Inside a driverless cart, the removable electrical plate connects to the fixed harness at eight sockets in one row. Please design the piece that holds them.

- It hangs from the flat underside of a steel beam, 60 mm wide, and faces a service hatch. The hatch opening is 400 mm wide and centred on the row.
- Each socket needs an upright cut-out of 30 × 66 mm. Its flange is 40 × 92 mm, with M4 screws 41 mm above and below its middle.
- The plugs are 38 mm wide, and a hand must get between them: leave at least 12 mm.
- The wired plate slides through underneath, 112 mm below the beam.

A plug is pushed home with up to 100 N. The space is dry and closed. We need 50 a year.

The panel has to hold eight sockets stiffly in a shallow space. A flat piece of 3 mm S235, laser-cut and welded to the beam along its top edge, does that without a bracket.

A pitch of 52 mm leaves 14 mm between plugs. The row's outer centres are then 364 mm apart, inside the hatch's width. The panel is 430 mm long and 105 mm high, which holds the 92 mm flanges and stays 7 mm above the plate's wiring.

The screws go into M4 threads cut in the sheet, about four turns each, so no nuts are needed behind the panel where the harness lies.

A 100 N push acts 33 mm below the tops of the cut-outs. If only the two webs beside an end socket took it, 18 and 22 mm wide, they would see 3,300 / (40 × 3² / 6) = 55 MPa. The lower corners are rounded to 10 mm, because wiring and hands pass there.

The part in build123d (millimetres):

```python
"""Plug panel."""

from functools import cache
from build123d import *

SHEET = 3
PLUG_PANEL = (430, 105)
CONNECTOR_PITCH = 52
CONNECTOR_CUTOUT = (30, 66)
CONNECTOR_SCREWS = [(0, -41), (0, 41)]
MOTOR_PINS = {"power": (0, -20), "brake": (0, 0), "encoder": (0, 12), "speed": (0, 24)}
SIGNAL_PINS = [(u * 8, 11 * (2.5 - row)) for row in range(6) for u in (-1, 1)]
PINS = {  # from front to rear; the numbers are the motors'
    "bay": dict(zip(("right edge", "left edge", "data", "standby"), SIGNAL_PINS[::3])),
    "front": dict(zip(("lamp 2", "lamp 1", "front scanner", "navigation", "gauge", "front edge", "front stop", "screen"), SIGNAL_PINS[2:])),
    3: MOTOR_PINS, 0: MOTOR_PINS, "power": {"plus": (0, 16), "minus": (0, -12)}, 1: MOTOR_PINS, 2: MOTOR_PINS,
    "rear": dict(zip(("rear scanner", "lamp 3", "rear stop", "override", "lamp 4", "antenna", "release", "reset", "buzzer", "rear edge", "pilot"), SIGNAL_PINS))}
CONNECTOR_X = {name: CONNECTOR_PITCH * ((len(PINS) - 1) / 2 - k) for k, name in enumerate(PINS)}
SOCKET_HOLES = [(x + u, v) for x in CONNECTOR_X.values() for u, v in CONNECTOR_SCREWS]


@cache
def make_plug_panel():
    """Hangs under the steel beam; the electrical plate slides in beneath it.

    Drawn about its middle, with y up and z toward the hatch; the beam's underside is at y = 52.5.
    """
    with BuildPart() as panel:
        with BuildSketch() as outline:
            Rectangle(*PLUG_PANEL)
            fillet(outline.vertices().group_by(Axis.Y)[0], 10)
            with GridLocations(CONNECTOR_PITCH, 0, len(PINS), 1):
                RectangleRounded(*CONNECTOR_CUTOUT, 2, mode=Mode.SUBTRACT)
            with Locations(*SOCKET_HOLES):
                Circle(4 / 2, mode=Mode.SUBTRACT)
        extrude(amount=SHEET)
    return panel.part


result = make_plug_panel()
```
